Job: the bearing of a vacuum valve's shaft on its driven side. Datum is the step in the stainless body where a 12.00 bore widens to 17.

Inward, the 12 bore runs into the valve's opening, 14.7 from the step at the nearest point; stay short of that. Outward, a gland's end face closes the 17 bore at 2.0 from the step. The shaft is 9.9 in diameter up to there, then steps up to 12.

Disc and gear together press the shaft sideways with up to 650 N while it makes quarter turns. There is no grease, the pressure is 1e-5 Pa, and the valve is baked at 120 °C. Baking may loosen a press fit, so the bearing must not be able to creep into the valve's opening or out. 300 a year.

I turn it from PEEK, which runs dry and stands the bake. A sleeve 14.5 long and 12.05 in diameter is pressed into the 12 bore. The inside is 10.0; pressing may close it by 0.05, which leaves 0.05 on the shaft.

A press fit alone could let go after baking. So the outer end has a flange, 15.5 across and 1.7 thick. It rests on the step and cannot pass inward, and the gland stands 0.3 in front of it, so it cannot leave outward either. The body backs the sleeve over 13.5 mm, between taper and flange, and that length carries the shaft, at 650 / (10 × 13.5) = 4.8 MPa. The leading edge is tapered for pressing.

The model, in build123d:

```python
"""Flanged bush. Z runs outward from the sleeve's inner end; the body's step lies at Z = 14.5."""

from build123d import *

LEAD, LEAD_L = 0.4, 1  # lead-in for seals and press fits, a side and along
TIGHT = 0.05
END_PLAY = 0.3  # between faces that must not clamp
RIM_FLAT = 90
GLAND_SEAT = 22
SHAFT_D = 10
BUSH_D = 12
BUSH_AT = 53.5
BUSH_FLANGE_D = 15.5
GLAND_L = 20
GLAND_AT = RIM_FLAT - GLAND_L
SLEEVE_L, FLANGED_L = RIM_FLAT - GLAND_SEAT - BUSH_AT, GLAND_AT - END_PLAY - BUSH_AT

r = (BUSH_D + TIGHT) / 2
with BuildPart() as bush:
    with BuildSketch(Plane.XZ):
        Polygon((SHAFT_D / 2, 0), (r - LEAD, 0), (r, LEAD_L), (r, SLEEVE_L), (BUSH_FLANGE_D / 2, SLEEVE_L), (BUSH_FLANGE_D / 2, FLANGED_L),
                (SHAFT_D / 2, FLANGED_L), align=None)
    revolve(axis=Axis.Z)

result = bush.part
```
